A meter's test lamp sits on a circuit board, deep below the face. A test reader must see its flashes from in front, so light has to be led up to the face.
- Datum: the underside of the collar round the face's hole.
- Hole: 3.6 mm in diameter, running 3.0 mm up from the datum to the face. Collar: 5.6 mm outside.
- Board: 7.4 mm below the datum. It is fitted last and closes the space.
- Lamp: centred under the hole, inside a circle of 2 mm, 1 mm high.
- It must not fall out either way, nor stand proud of the face.
- Mains is near: flame class V0. Up to +55 °C.
- 100,000 a year, two in each meter.

Light needs a clear solid path, so this is a polished rod of clear PC V0, moulded in one piece.

The stem is 3.5 mm thick in the 3.6 mm hole. It ends 2.2 mm above the datum, 0.8 mm below the face, where nothing knocks it; its rim is rounded by 0.4 mm.

Below the datum the rod widens to 4.5 mm. That shoulder bears on the collar and stops it going out through the face. The foot ends 7.3 mm down, 0.1 mm above the board, so the board traps it without glue or snaps.

A hollow in the foot, 2.3 to 2.4 mm wide and 1.3 mm deep, fits over the lamp. Its rim shields the lamp from the sides and puts any push on the board, not on the lamp. The tool parts at the shoulder, and the foot tapers away from it.

The model, in CadQuery:

```python
"""Light pipe."""

import cadquery as cq

HEIGHT = 62
WALL = 1.5
CEILING = HEIGHT - WALL
LAMP_D = 3.6
LAMP_COLLAR = 1.5
BOARD_T = 1.6
DISPLAY_Z = 50
DISPLAY_TOP = DISPLAY_Z + BOARD_T


def turned(*corners):
    """Revolves a polygon of (radius, z) corners about Z."""
    return cq.Workplane("XZ").polyline(corners).close().revolve(360, (0, 0), (0, 1))


r, foot = (LAMP_D - 0.1) / 2, DISPLAY_TOP + 0.1 - CEILING + LAMP_COLLAR
pipe = (
    turned((0, foot + 1.3), (1.15, foot + 1.3), (1.2, foot), (r + 0.4, foot), (r + 0.5, 0), (r, 0), (r, 2.2), (0, 2.2))
    .faces(">Z")
    .edges()
    .fillet(0.4)
)

result = pipe
```
